At the foot of a window regulator a cable leaves its conduit, passes under a pulley and climbs to the slider. One piece shall guide it and carry the slider's rubber stop. From the pulley pin and the bracket's face, x toward the rail, y up, in mm:

- Cable (1.5): arrives from the left, falling at 6°, on radius 15, 5 from the bracket, and leaves straight up.
- Pulley: rim 33 across, near face 2.2 out; pin 7.7.
- Conduit cap: 7.2 across, flange 24 before the pin, thrust 380 N.
- Bracket: open notch 5.4 wide at (-20.2, -0.4), and a steel shelf at y = -18.6.
- Rubber stop: foot 9 × 8.4 at y = 16, centred at x = 21, 4 out. Its 3.5 tail runs down through the shelf. It passes on 420 N.
- The rail's leg begins at x = 26.5.

Cable and tail go in sideways. -30 to 80 °C. Make 30,000 a year.

Two loads meet here, the conduit's thrust and the slider's landing, and each should reach steel by a short way.

For the landing, a pillar runs from the rubber's foot straight down to the shelf. It is 8.7 × 8.4 mm, less a 3.9 mm slot that is open toward the glass so that the tail can be laid in. That leaves 49 mm², and 420 N gives under 9 MPa.

The thrust enters a socket 7.4 mm in bore and 7 mm deep. It acts 15 mm from the pin, and a 5 mm key in the bracket's notch stops the turning with about 285 N. The key is heat staked there.

A 2 mm wall follows the cable's 96 degrees round the pulley at a 0.6 mm gap, so a slack cable can't slip off. The socket's 1.8 mm slot admits the cable. Glass-filled nylon resists creep at 80 °C, and everything but the socket's bore opens in one direction of the mould.

CAD program (CadQuery, mm):

```python
"""Lower guide. Beside the guard stands the bumper's pillar, with a slot for its tail.

The origin is the pulley pin at the bracket's face, with z out from it. Unlike in the brief, y points down, and x follows the
arriving cable, 6 degrees below level. PULLEY_X, TAIL_X, LOWER_Z and SEAT_Z count from the regulator's own origin.
"""

from math import radians, tan
import cadquery as cq

DRAFT = 0.6
SLOPE = tan(radians(DRAFT))
BLEND = 0.7
PLAY = 0.2
SHEET = 1.9  # thickness of the bracket and its shelf
CABLE_SLOT = 1.8
PULLEY_X = -17.5
LOWER_Z = 35.5
LOWER_HEADING = -6
PULLEY_R, PULLEY_RIM, PULLEY_W, PULLEY_BORE = 15, 16.5, 5.6, 8
GUIDE_T = 2
GUARD_GAP = 0.6
SOCKET_MOUTH, SOCKET_L, SOCKET_DEPTH, SOCKET_W = -24, 9.5, 7, 11  # behind the guide's tab
KEY_AT, KEY_D = (-20, 2.5), 5
KEY_SET, KEY_RIB = (8, 2), (2.5, 6)  # the key's staked head, and the rib from key to socket
GUIDE_TAB = [(0, -3), (SOCKET_MOUTH, -3), (SOCKET_MOUTH, 22), (-11, 24), (0, 17)]
GUIDE_CABLE = GUIDE_T + PLAY + PULLEY_W / 2
SEAT_Z = 15
SEAT_HOLE = 3.5
BUMPER = (9, 8.4)
PILLAR_TOP, PILLAR_END, PILLAR_H = 16, 26, BUMPER[1]  # up and across from the pin, and out from the bracket
TAIL_X = 3.5
PILLAR_FOOT = LOWER_Z - SEAT_Z - SHEET
CAP_D = 7.2


def prism(x0, x1, y0, y1, z, height):
    """A drafted block from z, up or down; it narrows as it goes."""
    return (
        cq.Workplane("XY", origin=((x0 + x1) / 2, (y0 + y1) / 2, z))
        .rect(x1 - x0, y1 - y0)
        .extrude(height, taper=DRAFT)
    )


# Conduit socket and cable guard in one; the cable turns clockwise through wrap degrees, and the guard runs on
wrap, run = 90 - LOWER_HEADING, PILLAR_TOP - 1
inner, height = PULLEY_RIM + GUARD_GAP, PULLEY_W
outer, lean = inner + GUIDE_T, height * SLOPE
wall = [(inner, GUIDE_T), (outer, GUIDE_T), (outer - lean, GUIDE_T + height), (inner + lean, GUIDE_T + height)]

# Floor
tab = (
    cq.Workplane("XY")
    .polyline(GUIDE_TAB)
    .close()
    .extrude(GUIDE_T)
    .edges("|Z and <X")
    .fillet(2)
    .edges("|Z and >Y")
    .fillet(4)
)
runout = (
    cq.Workplane("XY")
    .polyline([(0, 0), (outer, 0), (outer, -run), (inner - 5, -run)])
    .close()
    .extrude(GUIDE_T)
    .edges("|Z")
    .edges("<Y")
    .edges("<X")
    .fillet(2)
    .rotate((0, 0, 0), (0, 0, 1), LOWER_HEADING)
)
floor = (
    cq.Workplane("XY")
    .circle(outer)
    .extrude(GUIDE_T)
    .union(tab)
    .union(runout)
    .cut(cq.Workplane("XY").circle(PULLEY_BORE / 2).extrude(GUIDE_T))
)

# Guard: around the pulley, on past the pillar, and back to the socket
bend = (
    cq.Workplane("XZ")
    .polyline(wall)
    .close()
    .revolve(wrap, (0, 0, 0), (0, 1, 0))
    .rotate((0, 0, 0), (0, 0, 1), LOWER_HEADING)
)
leaving = cq.Workplane("XZ").polyline(wall).close().extrude(run).rotate((0, 0, 0), (0, 0, 1), LOWER_HEADING)
entering = cq.Workplane("YZ").polyline(wall).close().extrude(SOCKET_MOUTH + SOCKET_L - 1)

# Socket, cut off flush at its mouth
y0, y1, top = PULLEY_R - SOCKET_W / 2, PULLEY_R + SOCKET_W / 2, GUIDE_CABLE + SOCKET_W / 2
socket = (
    prism(SOCKET_MOUTH - 1, SOCKET_MOUTH + SOCKET_L, y0, y1, GUIDE_T, top - GUIDE_T)
    .faces(">Z")
    .edges("|X")
    .fillet(4.5)
    .cut(cq.Workplane("XY").box(10, 100, 100).translate((SOCKET_MOUTH - 5, 0, 0)))
)
rib = prism(KEY_AT[0] - KEY_RIB[0], KEY_AT[0], KEY_AT[1] - KEY_D / 2 - 1, y0 + 1, GUIDE_T, KEY_RIB[1])

conduit = (
    cq.Workplane("YZ", origin=(SOCKET_MOUTH, PULLEY_R, GUIDE_CABLE))
    .circle((CAP_D + PLAY) / 2)
    .extrude(SOCKET_DEPTH)
)
cable_slot = prism(
    SOCKET_MOUTH - 1,
    SOCKET_MOUTH + SOCKET_L + 1,
    PULLEY_R - CABLE_SLOT / 2,
    PULLEY_R + CABLE_SLOT / 2,
    top,
    GUIDE_CABLE - CABLE_SLOT / 2 - top,
)

# Key through the sheet under z = 0, drawn with its staked head; it is moulded as a straight peg, 7 mm long
key = (
    cq.Workplane("XY", origin=(*KEY_AT, 0))
    .circle(KEY_D / 2)
    .extrude(-SHEET)
    .union(cq.Workplane("XY", origin=(*KEY_AT, -SHEET)).circle(KEY_SET[0] / 2).extrude(-KEY_SET[1]))
)

# Pillar, with the slot for the bumper's tail
tail, half = TAIL_X - PULLEY_X, (SEAT_HOLE + 2 * PLAY) / 2
tail_slot = (
    prism(tail - half, tail + half, -PILLAR_TOP - 1, PILLAR_FOOT + 1, PILLAR_H, GUIDE_T + PLAY - PILLAR_H)
    .faces("<Z")
    .edges()
    .fillet(BLEND)
)
pillar = (
    prism(PULLEY_RIM + GUARD_GAP + PLAY, PILLAR_END, -PILLAR_TOP, PILLAR_FOOT, 0, PILLAR_H)
    .cut(tail_slot)
    .rotate((0, 0, 0), (0, 0, 1), LOWER_HEADING)
)

result = (
    floor.union(bend)
    .union(leaving)
    .union(entering)
    .union(socket)
    .union(rib)
    .cut(conduit)
    .cut(cable_slot)
    .union(key)
    .union(pillar)
)
```
